Air from a fan behind a servo motor is led forward along the motor's finned housing. This part is the front length of that channel: both sides and the bottom. Coordinates in mm from the shaft axis, z rearward from the mounting face.

- Housing: 141 square; leave at least 12 for air at the sides and below.
- Eight posts on the housing end at x ±86, at y ±56, z 125 and 147, with M4 threads facing outward.
- A separate top plate is screwed on from above: its upper face lies at y 87.5 and its M4 threads at x ±70, z 118 and 209.
- The next channel length begins at z 224.5 and is 172 wide and 175 high inside.
- Tools for the mounting screws need the space ahead of z 100.
- Painted look, indoor use, 2,000 a year.

At 2,000 a year a press tool for a large, simple trough is hard to justify. Laser cutting and a press brake make it from 1.5 mm DC01 sheet, and powder coating protects it.

The section is 175 × 178 outside, so its walls lie on the posts' ends at x ±86 and its inside continues the next length without a step. That leaves 15.5 for air beside the housing and 17 below. Sloping shoulders join the sides to the top and the bottom.

At the top the sheet turns inward into two rails, which end at x ±63.5. They give the top plate a flat seat and room for its screws, and they stiffen the open edge. In all there are eight bends, all parallel.

The trough runs from z 110 to 223.5, clear of the mounting tools and 1 short of its neighbour. All screw holes are 4.5, cut with the outline.

CAD program (FreeCAD, mm):

```python
"""Front duct."""

import math
import FreeCAD as App
import Part
from FreeCAD import Vector

M4_HOLE = 4.5
DUCT_W, DUCT_H, DUCT_T, DUCT_R = 175, 178, 1.5, 1.5
DUCT_SLOPE, DUCT_SHOULDER, RAIL_EDGE, RAIL_SCREW = 58, 15, 63.5, 70
DUCT_START = 110
DUCT_SEAM = 224
SEAM_GAP = 1
RAIL_SCREWS_Z = (118, 209, 233, 259, 320, 352, 385, 444)
POST_Y = 56
POSTS_Z = (125, 147, 238, 286)
GRILLE_SCREW_Z = 448


def tan(degrees):
    return math.tan(math.radians(degrees))


CORNERS = [(1, 1), (-1, 1), (-1, -1), (1, -1)]


def side_places(half_width, stations):
    """Places on the two side walls, at both heights of the posts, each with its outward direction."""
    return [(Vector(i * half_width, j * POST_Y, z), Vector(i, 0, 0)) for z in stations for i, j in CORNERS]


FRONT_DUCT_Z = (DUCT_START, DUCT_SEAM - SEAM_GAP / 2)


def duct_outline():
    """The outside of the trough, from one rail's edge round the bottom to the other's."""
    wide, high, flat = DUCT_W / 2, DUCT_H / 2, DUCT_W / 2 - DUCT_SHOULDER / tan(DUCT_SLOPE)
    side = [(RAIL_EDGE, high), (flat, high), (wide, high - DUCT_SHOULDER), (wide, DUCT_SHOULDER - high), (flat, -high)]
    return side + [(-x, y) for x, y in side[::-1]]


def right_of(start, end):
    """The unit vector to the right of the way from start to end."""
    way = (end - start).normalize()
    return Vector(way.y, -way.x, 0)


def bent_line(points, depth, radius):
    """The edges of one face of a bent sheet, at a depth to the right of the outline; all bends turn right."""
    edges = []
    start = points[0] + right_of(points[0], points[1]) * depth
    for before, corner, after in zip(points, points[1:], points[2:]):
        u, v = (before - corner).normalize(), (after - corner).normalize()
        inward = (u + v).normalize()
        centre = corner + inward * (radius / math.sin(u.getAngle(v) / 2))
        first, middle, last = [centre - d * (radius - depth) for d in (right_of(before, corner), inward, right_of(corner, after))]
        edges.append(Part.LineSegment(start, first).toShape())
        edges.append(Part.Arc(first, middle, last).toShape())
        start = last
    end = points[-1] + right_of(points[-2], points[-1]) * depth
    edges.append(Part.LineSegment(start, end).toShape())
    return edges


def bent_section(outline, thickness, radius, z):
    """The section of a bent sheet, which lies to the right of the outline; radius: the outline's, at each bend."""
    points = [Vector(x, y, z) for x, y in outline]
    outside, inside = bent_line(points, 0, radius), bent_line(points, thickness, radius)
    first_tip = Part.LineSegment(points[0] + right_of(points[0], points[1]) * thickness, points[0]).toShape()
    last_tip = Part.LineSegment(points[-1], points[-1] + right_of(points[-2], points[-1]) * thickness).toShape()
    return Part.Face(Part.Wire(outside + [last_tip] + inside[::-1] + [first_tip]))


def rail_places(span, height):
    return [(Vector(side * RAIL_SCREW, height, z), Vector(0, 1, 0)) for z in RAIL_SCREWS_Z if span[0] < z < span[1]
            for side in (-1, 1)]


def duct(span):
    section = bent_section(duct_outline(), DUCT_T, DUCT_R + DUCT_T, span[0])
    trough = section.extrude(Vector(0, 0, span[1] - span[0]))
    places = rail_places(span, DUCT_H / 2) + side_places(DUCT_W / 2, [z for z in (*POSTS_Z, GRILLE_SCREW_Z) if span[0] < z < span[1]])
    holes = [Part.makeCylinder(M4_HOLE / 2, 2 * DUCT_T, place, outward * -1) for place, outward in places]
    return trough.cut(holes)


result = duct(FRONT_DUCT_Z)
Part.show(result)
```
